A small tracked robot carries its 15 kg battery and an electronics tray on a thin base plate above the hull floor. Two runners, one on each side, join plate and floor.

- The floor is flat 3 mm aluminium sheet, free for 900 mm lengthwise. The base plate's underside lies 20 mm above it.
- Four M6 screws come down through the plate on the runner's centre line. Measured from the front one, they lie at 0, 170, 280 and 532 mm. The front one is 335 mm behind the front end of the free floor.
- Only the top is open to a spanner once the floor is in, so the screws must find fixed threads.
- Bumps of 3 g put 220 N on each runner, spread over 330 mm near its middle.
- The runner should also stiffen the floor along most of its length.
- Sixty are needed a year.

The job is a long, straight spacer that also works as a beam, so I saw it from 40 x 20 x 2 mm aluminium channel. It lies open side down: the two edges are welded to the floor, and the web makes a flat seat for the base plate. With the floor it closes into a box.

At 868 mm long it covers nearly all the free floor. Even if the channel spanned that length alone, 220 N over the battery's 330 mm would give 38,700 N mm, or about 100 MPa at a screw hole. 6061-T6 yields at about 240 MPa, and at roughly 110 beside a weld, where the floor helps.

Four 8.7 mm holes in the web take M6 clinch nuts. These are pressed in before welding, as nobody can reach under the web afterwards. The last hole is 16 mm from the rear end.

The model, in CadQuery:

```python
"""Floor runner. A channel that stiffens the floor and carries the battery

It is fitted open side down, but drawn upside down: the base plate's seat is at z = 0 and the edges point up.
x runs to the rear: the free floor begins at -395, the runner at -380, and the front screw is at -60.
"""

import cadquery as cq

TUB_T = 3
FLOOR_Z = 85
RUNNER_X, BASE_Z = (-380, 488), 108  # floor runners
BATTERY, BATTERY_X, STRAP_X = (330, 230, 170), 35, (-60, 110)
ANGLE_SCREW = 20
CLINCH = {3: (4.2, 6.3, 1.5), 4: (5.4, 7.9, 2), 5: (6.4, 8.7, 2), 6: (8.7, 11, 4)}


def clinch_holes(body, spots, thread, depth):
    return body.cut(cq.Workplane("XY").pushPoints(spots).circle(CLINCH[thread][0] / 2).extrude(depth))


BATTERY_STOP = BATTERY_X + BATTERY[0] / 2
RUNNER_NUTS = [(x, 0) for x in (*STRAP_X, BATTERY_STOP + ANGLE_SCREW, RUNNER_X[1] - 16)]

high = BASE_Z - FLOOR_Z - TUB_T
runner = (
    cq.Workplane("YZ", origin=(RUNNER_X[0], 0, 0))
    .moveTo(-20, 0)
    .lineTo(20, 0)
    .lineTo(20, high)
    .lineTo(18, high)
    .lineTo(18, 2)
    .lineTo(-18, 2)
    .lineTo(-18, high)
    .lineTo(-20, high)
    .close()
    .extrude(RUNNER_X[1] - RUNNER_X[0])
)
runner = clinch_holes(runner, RUNNER_NUTS, 6, 2)

result = runner
```
